A robot's caster turns on two 608 ball bearings, 8 x 22 x 7 mm, in a barrel 33 mm high, and this part keeps them apart. Measured from the barrel's lower end, the upper bearing rests on a shoulder at 26 mm. The lower bearing is pressed in from below until it meets this part, and should end flush. Its own shoulder, at 7.5 mm, must stay untouched. A 7.94 mm kingpin runs through both bearings and clamps their inner rings, which are 12.5 mm across; the barrel's bore is 19 mm. The clamping force must not pass through the balls. We need 200 a year.

The kingpin's clamping force needs a solid path from one inner ring to the other, and the spacer's length decides whether it gets one. The flush lower bearing ends at 7 mm and the upper begins at 26 mm, so the spacer is 19 mm long. The barrel's shoulders are only 18.5 mm apart. That 0.5 mm difference keeps the lower outer ring off its shoulder, even with normal scatter in both lengths. A spacer shorter than the shoulder distance would let the kingpin squeeze the balls.

The outside diameter is 12.2 mm, just inside the inner rings' 12.5 mm, so it can't rub on the outer rings, which turn with the barrel. An 8.2 mm bore slips over the kingpin.

It is turned from 303 stainless, which cuts cleanly and won't rust where nobody can see it. Both end faces are cut square, and outer edges are broken by 0.3 mm.

CAD program (CadQuery, mm):

```python
"""Swivel spacer; z = 0 is its own lower end, 7 mm above the barrel's."""

import cadquery as cq

EDGE = 0.3
SWIVEL_W = 7
BARREL_H = 33
SWIVEL_SPACER_D = 12.2
SWIVEL_SPACER_BORE = 8.2
SWIVEL_SPACER_L = BARREL_H - 2 * SWIVEL_W

result = (
    cq.Workplane("XY")
    .circle(SWIVEL_SPACER_D / 2)
    .extrude(SWIVEL_SPACER_L)
    .faces("<Z or >Z")
    .edges()
    .chamfer(EDGE)
    .faces(">Z")
    .workplane()
    .hole(SWIVEL_SPACER_BORE)
)
```
